A time recorder has an oak case, and four steel rods come out through its front board to carry a heavy ring. The holes are rough and larger than the rods. We need a trim piece that closes each gap neatly.

- Rod: 20 mm diameter, square to the board. It may sit up to 0.5 mm off the hole's centre and must not touch the trim.
- Hole: 26 mm, through a board 18 mm thick.
- The trim is seen from the front at arm's length and must hide the edge of the hole.
- It carries no load. The room is dusty, and hands touch it.
- Four to a machine, 1,200 a year.

The piece has to centre itself in the hole, cover its edge and stay off the rod. A flanged sleeve does all three.

- Sleeve: 25.8 mm in the 26 mm hole, so it finds its own place. It goes 12 mm into the 18 mm board and does not show behind.
- Bore: 22 mm, which leaves 1 mm all round the rod, twice the error allowed.
- Flange: 50 mm across and 2 mm thick. It covers 12 mm of wood beyond the hole, enough to hide chipped veneer and to give glue a broad face.
- Edges: 0.5 mm chamfers on the flange's front rim, the front edge of the bore and the sleeve's end, as hands touch it. Without its chamfer the bore would have a sharp edge where fingers reach it.

It is turned from free-cutting steel bar and blackened. Every surface is round about one axis, so no other machine is needed.

CAD program (CadQuery, mm):

```python
"""Rosette."""

import cadquery as cq

bore = 22
edge = 0.5

result = (
    cq.Workplane("XY")
    .circle(50 / 2)
    .extrude(2)
    .faces("<Z")
    .edges()
    .chamfer(edge)
    .faces(">Z")
    .workplane()
    .circle(25.8 / 2)
    .extrude(14 - 2)
    .faces(">Z")
    .edges()
    .chamfer(edge)
    .faces(">Z")
    .workplane()
    .hole(bore)
    .faces("<Z")
    .edges(cq.selectors.RadiusNthSelector(0))  # front edge of the bore
    .chamfer(edge)
)
```
